A camera turns endlessly on a platform, driven by a small rubber-tyred wheel that rolls on a fixed track. Design the piece that is the track and holds the platform's bearing.

From the pan axis and the track's surface:
- The tyre runs at 29.5 mm radius, presses with 5 N and touches a band 3 mm wide.
- The platform turns 1 mm above the track.
- Bearing 6804, 32 mm outside and 7 mm wide, has its underside at -9 mm. A cap clamps it from below with three 2.2 mm screws on a 38 mm circle.
- Three posts end at -3 mm, on 46 mm radius, at 0°, 110° and 250°. The cover above, whose underside is at 0 mm, clamps this piece on them with 2.9 mm screws.
- A sensor, 4 x 6 mm and 3 mm high, looks up at the platform, 25.5 mm from the axis at 180°.
- Side walls stand 58 mm away. Dry inside; 25 a year.

Track and bearing seat belong in one piece, because the tyre's pressure depends on the height between them. It is a disc 101 mm across and 3 mm thick, which just fills the space between posts and cover, with a hub 44 mm across and 9 mm deep. At 25 a year it is sintered in PA12.

The bearing goes in from below, into a 32.3 mm bore whose 0.3 mm of room is filled with adhesive. A lip with a 28 mm opening stops it at the top, and the hub has enough wall for the cap's screws.

The tyre needs an unbroken path. Its band runs from about 28 to 31 mm radius. The sensor's slot ends at 27.8 mm, and the three windows in the disc begin at 34 mm, so nothing cuts the track. The windows span 80° each and leave solid spokes where the posts stand. The hub ends flush with the track and clears the platform by the same 1 mm.

CAD program (CadQuery, mm):

```python
"""Support ring. The fixed track of the pan wheel. The track's surface is at z = 55, so the brief's heights are z - 55."""

import math
import cadquery as cq

PLAY = 0.3
PILOT = {2.2: 1.7, 2.9: 2.3, 3.5: 2.8}  # thread-forming screws
CLEAR = {2: 2.4, 2.2: 2.5, 2.9: 3.3, 3: 3.4, 3.5: 3.9, 4: 4.5, 5: 5.5, 6: 6.6}
POST_R = 46
POST_ANGLES = (0, 110, 250)
TRACK_Z = 55
PAN_BEARING_Z = 46
CAP_PCD = 38
SENSOR_X = -25.5


def polar(r, angle):
    return r * math.cos(math.radians(angle)), r * math.sin(math.radians(angle))


def posts():
    return [polar(POST_R, a) for a in POST_ANGLES]


track = cq.Workplane("XY", origin=(0, 0, TRACK_Z - 3))
base = cq.Workplane("XY", origin=(0, 0, PAN_BEARING_Z))

ring = track.circle(POST_R + 4.5).extrude(3)
ring = ring.union(base.circle((CAP_PCD + 6) / 2).extrude(TRACK_Z - PAN_BEARING_Z))
ring = ring.cut(base.circle((32 + PLAY) / 2).extrude(7))  # bearing 6804
ring = ring.faces("<Z").edges(cq.selectors.RadiusNthSelector(0)).chamfer(0.4)
ring = ring.cut(base.circle(28 / 2).extrude(TRACK_Z - PAN_BEARING_Z))

for start in (15, 140, 265):
    window = (
        track.moveTo(*polar(34, start))
        .lineTo(*polar(43, start))
        .threePointArc(polar(43, start + 40), polar(43, start + 80))
        .lineTo(*polar(34, start + 80))
        .threePointArc(polar(34, start + 40), polar(34, start))
        .close()
        .extrude(3)
    )
    ring = ring.cut(window)

ring = ring.cut(track.pushPoints(posts()).circle(CLEAR[2.9] / 2).extrude(3))
ring = ring.cut(
    base.polarArray(CAP_PCD / 2, 0, 360, 3)
    .circle(PILOT[2.2] / 2)
    .extrude(TRACK_Z - 1.5 - PAN_BEARING_Z)
)
ring = ring.cut(track.center(SENSOR_X, 0).rect(4.2, 6.2).extrude(3))

result = ring
```
